On a robot's tool head, a laser distance sensor must stand upright on a flat deck. Datum: x along the head, y across it, z = 0 on the deck's upper face.

- Deck: begins at x = 29. Two M4 come up through it at x = 40 and 68, y = −13.5.
- Sensor: 85 g, with its flat back at y = −6. It has two M3 threads, 12 mm deep, at x = 50 and 68, z = 25; M3 × 25 screws are to be used.
- Ahead of the deck a sheet cover slopes up from z = 0.5 at x = 21 to z = 5 at x = 0. Stay clear of it.
- An amplifier stands at x = 82 and beyond.
- The head moves with the arm, at up to 180°/s on each axis, among dust and splashes.
- 3,000 a year are needed.

The sensor is light, so the screws set the size. The block is 15 mm thick, from y = −21 to −6. The two M4 threads go 10 mm deep into its lower edge, with 5.5 mm of metal on either side. An M3 × 25 through it leaves 10 mm in the sensor's 12 mm thread.

One flat outline does the whole job, so it is laser cut from 6061 plate and then drilled and tapped; no bracket has to be bent or welded. It stands on the deck from x = 30 to 78, 4 mm short of the amplifier. The front edge slants forward from x = 30 at the deck to x = 14, 13 mm up, and passes above the sloping cover. The top rises to z = 42. The corners are rounded by 2 mm. A laser can leave an edge this thick some 0.3 mm out of square, which would tilt the sensor by 1°, so the lower edge is cut 0.5 mm over size and milled square to the sensor's face. Tumbling takes off the laser's burr before painting.

CAD program (build123d, mm):

```python
"""Sensor mount. The deck's upper face lies at z = 78 here; x and y are the brief's."""

from collections import namedtuple
from build123d import *

DOWN = (Align.CENTER, Align.CENTER, Align.MAX)
PITCH = {2: 0.4, 2.5: 0.45, 3: 0.5, 4: 0.7, 5: 0.8, 6: 1, 8: 1.25, 12: 1, 16: 1.5, 32: 1.5}
CLEAR = {2: 2.4, 2.5: 2.9, 3: 3.4, 4: 4.5, 5: 5.5, 6: 6.6, 8: 9}
HEAD = {2: 3.8, 2.5: 4.5, 3: 5.5, 4: 7, 5: 8.5, 6: 10, 8: 13}
DECK = 8
DECK_Z = 70
MOUNT, MOUNT_Y, MOUNT_OUTLINE = 15, -6, [(30, 78), (78, 78), (78, 120), (72, 120), (23, 109), (14, 91)]
MOUNT_SCREWS = (40, 68)
SENSOR_SCREWS = [(50, 103), (68, 103)]
Holes = namedtuple("Holes", "face spots d depth kind head fine", defaults=("drill", None, None))


def under(z):
    return Plane((0, 0, z), (1, 0, 0), (0, 0, -1))


def clearance(face, spots, screw, depth, sunk=False):
    return Holes(face, spots, CLEAR[screw], depth, "drill", (HEAD[screw] + 0.5, screw + 0.2) if sunk else None)


def pitch_of(h):
    return h.fine or PITCH.get(h.d)


def pilot_drill(h):
    """Diameter and depth of the drill that goes before a tap or a reamer."""
    if h.kind == "tap":
        return h.d - pitch_of(h), h.depth + 2 * pitch_of(h)
    return (round(h.d, 1) - 0.2, h.depth + 0.6) if h.kind == "ream" else (h.d, h.depth)


def drill(*patterns):
    for h in patterns:
        d, depth = pilot_drill(h)
        with Locations(h.face), Locations(*h.spots):
            Cylinder(h.d / 2, h.depth, align=DOWN, mode=Mode.SUBTRACT)
            if depth > h.depth:
                Cylinder(d / 2, depth, align=DOWN, mode=Mode.SUBTRACT)
            if h.kind == "sunk":
                Cone(0, h.head / 2, h.head / 2, align=DOWN, mode=Mode.SUBTRACT)
            elif h.head:
                Cylinder(h.head[0] / 2, h.head[1], align=DOWN, mode=Mode.SUBTRACT)


def chamfered(points):
    """The corners of an outline; a third number chamfers that corner."""
    out = []
    for before, p, after in zip([points[-1], *points], points, [*points[1:], points[0]]):
        ways = [(Vector(*q[:2]) - Vector(*p[:2])).normalized() * p[2] for q in (before, after)] if len(p) > 2 else [Vector()]
        out += [(p[0] + way.X, p[1] + way.Y) for way in ways]
    return out


def outline(points, plane=Plane.XY, corner=0):
    with BuildSketch(mode=Mode.PRIVATE) as sketch:
        with BuildLine():
            Polyline(*chamfered(points), close=True)
        make_face()
        if corner:
            fillet(sketch.vertices(), corner)
    return plane * sketch.sketch


def side(y):
    """A face along the head; on the -y side its own x and y are the head's x and z."""
    return Plane((0, y, 0), (1, 0, 0), (0, 1 if y > 0 else -1, 0))


def slab(points, y0, y1, corner=0, mode=Mode.ADD):
    """An outline in x and z, from y0 to y1."""
    extrude(outline(points, Plane.XZ.offset(-y0), corner), y1 - y0, dir=(0, 1, 0), mode=mode)


def mount_holes():
    return [Holes(under(DECK_Z + DECK), [(x, MOUNT / 2 - MOUNT_Y) for x in MOUNT_SCREWS], 4, 10, "tap"), clearance(side(MOUNT_Y - MOUNT), SENSOR_SCREWS, 3, MOUNT + 0.5)]


with BuildPart() as part:
    slab(MOUNT_OUTLINE, MOUNT_Y - MOUNT, MOUNT_Y, 2)
    drill(*mount_holes())

result = part.part
```
